- Floor of an upright instrument case, 500 a year. The roof needs the same edge interfaces: another 500.
- Datum: x from the centre line, y from the front panel's back face, heights from the underside.
- End panels at y = 0 and 358, each held by M4 screws at x = ±57.5, height 3.
- Side covers, 1.5 thick, with inner faces at x = ±63; M3 screws at y = 100 and 258, height 8.5.
- A chassis floor, 104 wide, lies on top. It is nutted to M4 studs standing on this part at x = ±22, y = 47 and 232, and may shift 0.5 in fitting.
- M3 screws pass up into the chassis at x = ±38, y = 45, 177 and 309.
- Under the chassis a bolt head, 16 across and 3.5 deep, hangs at x = 3, y = 111. A tray lies 2 below this part.
- Load: a 2.4 kg transformer at 2 g, 47 N.

Panel screws and cover screws both sit along the two long edges, so the section can carry them for its full length. That suits an extruded profile in 6063-T6, and roof and floor together use 358 m a year from one die.

The floor is 3 mm thick. At each side a 4 mm rail rises to 13.5 mm with its outer face at x = 63, which gives the cover screws 4 mm of thread. The floor runs on to x = 64.5, flush with the covers. Beside the rail is a 3.3 mm screw port, open upwards through a 1.6 mm slot, so the die needs no hollow core. Each port is tapped M4, 12 mm deep, from both ends.

The M3 screws get 4.5 mm holes, so the chassis can shift while they still pass. The bolt head gets an 18 mm hole. It hangs 0.5 mm below the plate, inside the 2 mm gap.

The part in build123d (millimetres):

```python
"""Bottom plate."""

from build123d import *

M4_CLEAR = 4.5
FEET = [(x, 177 + 132 * k) for k in (-1, 0, 1) for x in (-38, 38)]
CASE_W = 129
CASE_L = 358
PLATE_T, RAIL_T, RAIL_H = 3, 4, 13.5
PORT_X, PORT_H, PORT_CORE, PORT_TAP = 57.5, 3, 3.3, 12
COVER_T = 1.5
INNER_X = CASE_W / 2 - COVER_T
RAIL_SCREW_Y, RAIL_SCREW_H = (100, CASE_L - 100), 8.5
FLOOR_STUDS = [(x, y) for y in (47, 232) for x in (-22, 22)]  # clinched in the bottom plate; they hold the chassis and earth the plate
TOROID_AT = (3, 111)
BOLT_ROOM = 18
UPRIGHT = (Align.CENTER, Align.MIN)


def plate_section():
    """Profile of top and bottom: a rail for each cover and an open screw port beside it"""
    with BuildSketch() as section:
        boss_x, boss_h, rail_x = PORT_X - 4, PORT_H + 3, INNER_X - RAIL_T
        Polygon((0, 0), (CASE_W / 2, 0), (CASE_W / 2, PLATE_T), (INNER_X, PLATE_T), (INNER_X, RAIL_H), (rail_x, RAIL_H),
                (rail_x, boss_h), (boss_x, boss_h), (boss_x, PLATE_T), (0, PLATE_T), align=None)
        fillet([v for v in section.vertices() if v.X > 0], 0.4)
        with Locations((PORT_X, PORT_H)):
            Circle(PORT_CORE / 2, mode=Mode.SUBTRACT)
            Rectangle(1.6, boss_h, align=UPRIGHT, mode=Mode.SUBTRACT)
        mirror(about=Plane.YZ)
    return section.sketch


def make_top_plate():
    section = plate_section()
    with BuildPart() as plate:
        with BuildSketch(Plane.XZ):
            add(section)
        extrude(amount=-CASE_L)
        with Locations(Plane.XZ, Plane.XZ.offset(-CASE_L)), Locations((-PORT_X, PORT_H), (PORT_X, PORT_H)):
            Hole(4 / 2, PORT_TAP)
        with Locations(Plane.YZ), Locations([(y, RAIL_SCREW_H) for y in RAIL_SCREW_Y]):
            Hole(3 / 2)
    return plate.part


blank = make_top_plate()
with BuildPart() as plate:
    add(blank)
    with Locations(FEET):  # wide, so that the chassis can slide up to the rear panel
        Hole(M4_CLEAR / 2)
    with Locations(FLOOR_STUDS):
        Hole(4 / 2)
    with Locations(TOROID_AT):  # room for the bolt's head
        Hole(BOLT_ROOM / 2)

result = plate.part
```
